- Keeps the front and rear skins of a robot's head flush over the crown, and closes the seam from inside.
- Datum: centre of the head; x left, y up, z forward, in mm.
- Both skins: inner radius 159, meeting at z 0 with a 0.5 gap. The front skin is bonded to this part. The rear skin must slide on and off over it.
- The ear openings, 113 across about the x axis at x ±150, must stay free.
- A microphone board under the crown comes to about z 10.
- Load: light finger pressure on the seam.
- One per head, 200 heads a year, indoors.

The seam needs backing only over the crown, where the two thin edges could spring apart. The part is a curved strip, 16 wide and 3 thick, centred on the seam. That gives about 8 mm under each skin and stays clear of the microphone board.

Its outer radius is 158.8. The 0.2 mm gap is the bond line under the front skin and the sliding clearance under the rear one.

The arch spans about 117° and ends some 83 mm above the head's centre, well above the ear openings.

Bent sheet would have to curve both ways, so I print it in nylon powder. PA12 is tough enough to flex a little as the rear skin slides on. It stands on end in the build. The strip has no holes, since glue holds it and the rear skin is fixed elsewhere.

The model, in CadQuery:

```python
"""Head seam strip. Bonded into the front shell."""

import math
import cadquery as cq

WALL = 3  # of formed ABS
GLUE = 0.2
STRIP_T = 3
HEAD_R = 162
HEAD_STRIP = (16, 85)  # it laps the seam over the crown: width, and height of its ends if drawn out to HEAD_R

width, ends = HEAD_STRIP
reach = math.sqrt(HEAD_R ** 2 - ends ** 2)
strip = (
    cq.Workplane("XY")
    .polyline([(0, 0), (reach, ends), (reach, HEAD_R), (-reach, HEAD_R), (-reach, ends)])
    .close()
    .extrude(width / 2, both=True)
    .intersect(cq.Workplane("XY").sphere(HEAD_R - (WALL + GLUE)))
    .cut(cq.Workplane("XY").sphere(HEAD_R - (WALL + GLUE + STRIP_T)))
)

result = strip
```
